Yearly need: 50,000. The part closes the free end of a small pinned drum and is its front bearing.

Take z = 0 at the end of the drum's shell, positive outwards. The shell is a curled steel strip, 13 mm outside and 0.4 thick. Its seam is open and tends to spread. Pin windows start at z = -1.6, so nothing may cover the shell beyond that.

The drum turns on a fixed M4 set screw with a 90° cone point. The point has a 0.4 mm flat that stands at z = -0.1 on the axis. The screw is adjusted for an end play of 0.04 mm, and the lug that holds it begins at z = 3.6.

The drum turns about once in 14 s. A finger on it can load this end with 5 N sideways. The bearing is greased at assembly.

Slow turning on a steel point under a few newtons suits acetal, so the bearing is moulded into the cap and needs no bush.

A 90° countersink, 3 mm across at the outer face, matches the screw's cone and centres the drum. At its bottom a 1 mm hole runs on inwards, so the screw's blunt tip never touches and the load stays on the cone. Behind the 1.2 mm end wall a 5 mm hub, 3 mm long, backs the seat and closes the hole.

The cup grips the shell from outside over 1.6 mm, just up to the windows, and keeps the seam closed. Its bore is 0.06 mm tight, with twelve small ribs that crush by 0.1 mm each and take up the shell's tolerance. A tapered mouth leads the shell in. The outside is 15.4 mm with 1° of draft, so the cap leaves the mould freely.

The part in FreeCAD (millimetres):

```python
"""Plain cap."""

import math

import FreeCAD as App
import Part
from FreeCAD import Vector

LEAD_IN = 0.2
DRAFT = 1
CONE_SEAT_D = 3
DRUM_D = 13
CAP_D, CAP_GRIP, CAP_WALL, HUB_D, HUB_L = 15.4, 1.6, 1.2, 5, 3
RIBS = 12
RIB_R = 0.2
RIB_TIGHT = 0.2
CAP_TIGHT = 0.06

Z = Vector(0, 0, 1)


def cap_cup():  # pressed over an end of the shell, which seats on z = 0; it keeps the seam from opening
    base = Vector(0, 0, -CAP_GRIP)
    height = CAP_GRIP + CAP_WALL
    cup = Part.makeCone(CAP_D / 2, CAP_D / 2 - height * math.tan(math.radians(DRAFT)), height, base)
    rib = Part.makeCylinder(RIB_R, CAP_GRIP, base + Vector((DRUM_D - RIB_TIGHT) / 2 + RIB_R, 0, 0))
    ribs = [rib.rotated(Vector(), Z, i * 360 / RIBS) for i in range(RIBS)]  # crush ribs
    bore = Part.makeCylinder((DRUM_D - CAP_TIGHT) / 2, CAP_GRIP, base).cut(ribs)
    bore = bore.rotated(Vector(), Z, 180 / RIBS)
    lead_in = Part.makeCone(DRUM_D / 2 + LEAD_IN, DRUM_D / 2 - LEAD_IN, 2 * LEAD_IN, base)
    hub = Part.makeCylinder(HUB_D / 2, HUB_L, Vector(0, 0, -HUB_L))
    cap = cup.cut(bore).cut(lead_in).fuse(hub)
    hub_root = [
        e
        for e in cap.Edges
        if isinstance(e.Curve, Part.Circle)
        and abs(e.Curve.Radius - HUB_D / 2) < 1e-6
        and abs(e.Curve.Center.z) < 1e-6
    ]
    return cap.makeFillet(CAP_WALL / 2, hub_root)


# runs on the 90 degree point of ISO 7434 M4, which sets its play
seat_depth = CONE_SEAT_D / 2 / math.tan(math.radians(90 / 2))
seat = Part.makeCone(0, CONE_SEAT_D / 2, seat_depth, Vector(0, 0, CAP_WALL - seat_depth))
hole = Part.makeCylinder(0.5, HUB_L, Vector(0, 0, CAP_WALL - HUB_L))

result = cap_cup().cut(hole).cut(seat)
Part.show(result)
```
